Please design the hook that hangs a wallet chain on a trouser belt loop (up to 13 by 3 mm). We need 150 a year, and it's jewellery.

Datum: swivel axis, y up, y = 0 at the top of the swivel ring's collar. The collar is 5 mm high with a 4.5 mm bore. Below it sits a 2 mm cap with a 3.2 mm hole, countersunk to 4.6 mm. Your part must turn freely in the collar and carry the cap.

A sprung gate closes the mouth. It turns on a 2 mm pin, 9.7 mm long, at (-3.8, 8.3), in a drum 12 mm across and 6.5 mm thick, with a lug of the same thickness that reaches 7.5 mm from the pin on the lever's side. The spring's fixed leg needs a floor 6.2 mm from the pin, sloping up 35 degrees. The gate's tip reaches (-8.64, 24.12), cut at 35 degrees. Its lever, 3.2 mm thick, has its back from (0, 12.8) to (13.6, 20.2) and its belly from (1, 7) to (12.3, 15) when shut. It opens 40 degrees clockwise and needs both stops.

Pull: 200 N without set. Thickness limit: 16 mm.

The gate must carry none of the 200 N, so hook, cheeks and stem are one lost-wax casting in phosphor bronze. It is 11 mm thick, which leaves 2.1 mm cheeks beside a 6.8 mm slot for the drum, or 1.6 mm under the sunk shield.

The hook's back is 3.4 mm deep and 10.4 mm thick where it turns into the top. There 200 N × 8.8 mm / 17.7 mm³ gives about 100 MPa, and more at the inner face because of the curve. That is close to the yield of cast bronze, so it needs a pull test.

A 3.5 mm slot takes the lever. Its sloping roof stops the gate shut and its floor stops it open. The pin hole is drilled from the back and ends blind in the front cheek, so the front stays clean.

The stem is 4.3 mm in the 4.5 mm bore, with a shoulder that leaves 0.3 mm end play. Its 3.15 mm tenon is headed into the cap's countersink. Beads along the hook and a sunk shield are ornament.

CAD program (CadQuery, mm):

```python
"""Lobster body."""

from math import cos, radians, sin
import cadquery as cq

COLLAR_H = 5
CAP_H = 2
JOURNAL_D, TENON_D, TENON_HEAD = 4.5, 3.2, 4.6  # holes in collar and cap, and the cap's countersink
JOURNAL_PLAY, TENON_PLAY, END_PLAY = 0.2, 0.05, 0.3
NECK_D = 6.5
POINT = 0.3  # a drill's point by its diameter
PIN_D = 2
PIVOT_L = 9.7
DRUM_T = 6.5
SIDE_PLAY = 0.15
WIRE = 1.1
COIL_D = 8.5
FIXED_LEG = -15
FIXED_L = 6
FLOOR = (COIL_D + WIRE) / 2 * cos(radians(FIXED_LEG)) - FIXED_L * sin(radians(FIXED_LEG))
SLOT_W, SLOT_R = DRUM_T + 2 * SIDE_PLAY, 0.5
CLEAR = 70  # a cut that runs right out
LOBSTER = [((-11.6, 21.5), (-8.7, 21.5), 4.6), ((-11.2, 27), (-8.4, 26.3), 4.8), ((-9, 31.6), (-6.7, 30), 5.3),
           ((-4.4, 35), (-3.1, 32.5), 6.2), ((2, 36.3), (2.2, 33.8), 7.8), ((8.1, 35.3), (6.8, 32.7), 9.6),
           ((12.4, 31.7), (9.5, 30), 10.4), ((13.9, 26), (10.3, 25.8), 10.6), ((13.4, 20), (9.1, 21.1), 10.6),
           ((11.7, 13.8), (6.6, 17.6), 11), ((8.4, 5.6), (3.6, 16.2), 11.3), ((2.6, 0.2), (0.4, 15.9), 11.3),
           ((-3.4, 0.6), (-3.4, 15.9), 11.3), ((-7.2, 3.1), (-7.2, 15.7), 11.3), ((-9.6, 6), (-9.6, 14.7), 10.2),
           ((-10.7, 8.8), (-10.7, 13), 8.4)]  # the hook's back is deepened to bear the proof pull
CLASP_T = 11
CUSHION = 4.6, 2.6  # how far a rounded edge reaches in and down
FULLNESS = 0.549  # how far a rounded edge's handles reach toward its corner
GATE_AT, GATE_TRAVEL, GATE_SLANT = (-3.8, 8.3), 40, 35
MOUTH = (-8.7, 24.2)
LEVER_T = 3.2
LEVER_BACK, LEVER_BELLY = ((0, 12.8), (13.6, 20.2)), ((1, 7), (12.3, 15))  # inside the body
CREST_AT, CREST_TOP, CREST_DEPTH = (0.5, 7.5), 3.7, 0.5
CREST_LOBES = (3.3, 2.7, 1.3), (3.1, 0.6, 0.9)  # place and radius
BEAD_ROWS, BEAD_PITCH, BEAD_R = (5, 4, 3, 2, 1), 1.35, 0.6
HOOK_BEADS, HOOK_BEAD_SUNK = 30, 0.3
CROWN_AT = (14.4, 18.6)


def tenon_length():
    """Before it is headed, the tenon is longer by the metal that fills the cap's countersink."""
    tenon, head = (TENON_D - TENON_PLAY) / 2, TENON_HEAD / 2
    return round(CAP_H + (head - tenon) ** 2 * (head + 2 * tenon) / (3 * tenon ** 2), 1)


def stem(headed):
    """Along z. It turns in the eye's collar; its shoulder sets the end play, and its tenon is headed cold in the cap."""
    journal, tenon, end = (JOURNAL_D - JOURNAL_PLAY) / 2, (TENON_D - TENON_PLAY) / 2, -COLLAR_H - (CAP_H if headed else tenon_length())
    tip = [(tenon, end + TENON_HEAD / 2 - tenon), (TENON_HEAD / 2, end)] if headed else [(tenon, end)]
    return (
        cq.Workplane("XZ")
        .polyline([(0, END_PLAY), (journal, END_PLAY), (journal, -COLLAR_H), (tenon, -COLLAR_H), *tip, (0, end)])
        .close()
        .revolve(360, (0, 0, 0), (0, 1, 0))
    )


def pivot_hole():
    """Drilled from the back, and blind in the front cheek."""
    return (
        cq.Workplane("XZ")
        .polyline([(0, 0), (PIN_D / 2, 0), (PIN_D / 2, PIVOT_L), (0, PIVOT_L + POINT * PIN_D)])
        .close()
        .revolve(360, (0, 0, 0), (0, 1, 0))
    )


def cushioned(rows):
    """A flowing bar through sections with rounded edges."""
    sections = []
    for outer, inner, thick in rows:
        outer, inner = cq.Vector(*outer), cq.Vector(*inner)
        span = outer - inner
        plane = cq.Plane(origin=(outer + inner) * 0.5, xDir=span, normal=span.cross(cq.Vector(0, 0, 1)))
        inward, down = (min(0.4 * span.Length, reach) for reach in CUSHION)
        x, y = span.Length / 2, thick / 2
        corner = [(x, y - down), (x, y - down * (1 - FULLNESS)), (x - inward * (1 - FULLNESS), y), (x - inward, y)]
        top_left = [(-a, b) for a, b in reversed(corner)]
        low_left = [(-a, -b) for a, b in corner]
        low_right = [(a, -b) for a, b in reversed(corner)]
        sections.append(
            cq.Workplane(plane)
            .bezier(corner)
            .lineTo(*top_left[0])
            .bezier(top_left)
            .lineTo(*low_left[0])
            .bezier(low_left)
            .lineTo(*low_right[0])
            .bezier(low_right)
            .close()
            .val()
        )
    return cq.Workplane(obj=cq.Solid.makeLoft(sections))


GATE_FRAME = cq.Location((*GATE_AT, 0), (0, 0, 1), GATE_SLANT)


def opened(point):
    """Where a point of the gate lies when it is fully open."""
    x, y = point[0] - GATE_AT[0], point[1] - GATE_AT[1]
    turn = radians(-GATE_TRAVEL)
    return GATE_AT[0] + x * cos(turn) - y * sin(turn), GATE_AT[1] + x * sin(turn) + y * cos(turn)


def gate_slot():
    """Room for drum and finger, open toward the mouth."""
    low, high = ((GATE_FRAME * cq.Location((along, -FLOOR, 0))).toTuple()[0][:2] for along in (-CLEAR, FLOOR - 0.5))
    return (
        cq.Workplane()
        .polyline([low, high, (high[0], CROWN_AT[1]), (low[0], CROWN_AT[1])])
        .close()
        .extrude(SLOT_W / 2, both=True)
        .edges("#Z")
        .fillet(SLOT_R)
    )


def lever_slot():
    """Room for the lever: its roof stops the gate shut, its floor stops it open. The roof slopes, so that the inside of the hook stays whole."""
    (root, foot), (neck, top) = map(opened, LEVER_BELLY), LEVER_BACK
    return (
        cq.Workplane()
        .polyline([root, foot, (CLEAR, foot[1]), (CLEAR, top[1]), top, neck])
        .close()
        .extrude(LEVER_T / 2 + SIDE_PLAY, both=True)
        .edges("#Z")
        .fillet(SLOT_R)
    )


def crest():
    shield = (
        cq.Sketch()
        .ellipse(3.7, 4.3)
        .push([(0, CREST_TOP + 1)])
        .rect(8, 2, mode="s")
        .reset()
        .push([(0, CREST_TOP - 1.3)])
        .rect(6.6, 2.6)
        .reset()
    )
    for x, y, radius in CREST_LOBES:
        shield = shield.push([(-x, y), (x, y)]).circle(radius).reset()
    face = shield.clean().reset().faces().val()
    sections = [
        face.scale(size).moved(cq.Location((*CREST_AT, CLASP_T / 2 - depth))).outerWire()
        for depth, size in ((CREST_DEPTH, 0.9), (0, 1))
    ]
    beads = (
        cq.Workplane(origin=(*CREST_AT, CLASP_T / 2 - CREST_DEPTH - 0.2))
        .pushPoints([(BEAD_PITCH * (k - (count - 1) / 2), BEAD_PITCH * (1.8 - row)) for row, count in enumerate(BEAD_ROWS) for k in range(count)])
        .sphere(BEAD_R, direct=cq.Vector(0, -1, 0), combine=False)
    )
    return cq.Workplane(obj=cq.Solid.makeLoft(sections, True)).cut(beads)


drilled = True
headed = True

body = cushioned(LOBSTER).intersect(cq.Workplane().box(40, 80, CLASP_T))
body = body.cut(
    cq.Workplane(origin=(*MOUTH, 0))
    .transformed(rotate=(0, 0, GATE_SLANT))
    .center(1 - 7 / 2, -4 / 2)
    .rect(7, 4)
    .extrude(CLASP_T, both=True)
).cut(
    cq.Workplane(origin=(MOUTH[0], MOUTH[1] - 1.5, 0))
    .center(-5 / 2, -2 / 2)
    .rect(5, 2)
    .extrude(CLASP_T, both=True)
)

back = cq.Edge.makeSpline([cq.Vector(*row[0]) for row in LOBSTER[1:9]])
places = [k / (HOOK_BEADS + 1) for k in range(HOOK_BEADS)]
body = body.union(
    cq.Workplane()
    .pushPoints([back.positionAt(along) + back.tangentAt(along).cross(cq.Vector(0, 0, 1)) * HOOK_BEAD_SUNK for along in places])
    .sphere(BEAD_R)
)  # a row of beads runs along the outside of the hook

body = (
    body.union(cq.Workplane("ZX").circle(NECK_D / 2).extrude(3))
    .cut(cq.Workplane("ZX", origin=(0, END_PLAY, 0)).rect(2 * CLEAR, 2 * CLEAR).extrude(-CLEAR))
    .union(stem(headed).rotate((0, 0, 0), (1, 0, 0), -90))
    .cut(gate_slot())
    .cut(lever_slot())
    .cut(crest())
)
if drilled:
    body = body.cut(pivot_hole().translate((*GATE_AT, -CLASP_T / 2)))

result = body
```
